A jug gripper has two parallel beams, and shafts lie across them to carry its jaws. Each shaft needs a seat on the beams.

- Beams: 80 mm wide, centres 120 mm apart, level on top. Each has a T-slot along its middle that takes M8 slot nuts.
- Shaft: 30 mm, at right angles to the beams, its axis 35 mm above them. It has two flats on top, 60 mm apart about the middle, for M8 set screws.
- Loads: the two jaws pull unequally, which leaves 1.7 kN along the shaft and a moment of about 200 N m in the shaft's upright plane.
- The gripper's mass counts against the robot's payload.
- Surroundings: oil drips.
- Two go into every gripper, so 400 a year.

One block across both beams holds the shaft over its whole middle and keeps the beams' tops in line. A 140 mm length of 60 mm square 6061-T6 bar needs only sawing, boring, drilling and tapping, and it is light.

At the beams' top the load comes to about 200 N m − 1.7 kN × 35 mm = 140 N m. Two M8 screws, 120 mm apart in the slots, carry that as some 1.2 kN each. The 1.7 kN along the shaft is held by friction under the block. At 0.1, with oil, that takes 8.5 kN of clamping from each screw; tightened to 20 N m, an M8 gives some 12 kN.

The shaft's bore lies 8 mm off the block's centre, and the screws 17 mm off it on the other side, so they pass beside the shaft. Between bore and counterbore 2.5 mm of metal remains. The counterbores are 35 mm deep, so that 35 mm screws reach the slot nuts.

Two M8 set screws come down from the top onto the shaft's flats and hold it against sliding and turning.

CAD program (CadQuery, mm):

```python
"""Shaft block. Stands across both beams at z = 0 and holds a cross shaft."""

import cadquery as cq

CLEARANCE = {3: 3.4, 4: 4.5, 5: 5.5, 6: 6.6, 8: 9, 10: 11, 12: 13.5, 16: 17.5, 20: 22}
COUNTERBORE = {6: 11, 8: 15, 10: 18, 12: 21, 16: 26, 20: 33}
BEAM_Y = 60
CROSS_D = 30
CROSS_UP = 35
SHAFT_BLOCK = (60, 140, 60)

BLOCK_OFFSET, BLOCK_SCREW_X = 8, 17  # the screws pass beside the cross shaft
BLOCK_SCREWS, BLOCK_SET_SCREWS = [(BLOCK_SCREW_X, s * BEAM_Y) for s in (1, -1)], [(-BLOCK_OFFSET, s * 30) for s in (1, -1)]

block = (
    cq.Workplane("XY")
    .box(*SHAFT_BLOCK, centered=(True, True, False))
    .faces("<Y").workplane(origin=(0, 0, 0))
    .pushPoints([(-BLOCK_OFFSET, CROSS_UP)])
    .hole(CROSS_D)
    .faces(">Z").workplane(origin=(0, 0, 0))
    .pushPoints(BLOCK_SCREWS)
    .cboreHole(CLEARANCE[8], COUNTERBORE[8], 35)
    .faces(">Z").workplane(origin=(0, 0, 0))
    .pushPoints(BLOCK_SET_SCREWS)
    .hole(8, SHAFT_BLOCK[2] - CROSS_UP)
)

result = block
```
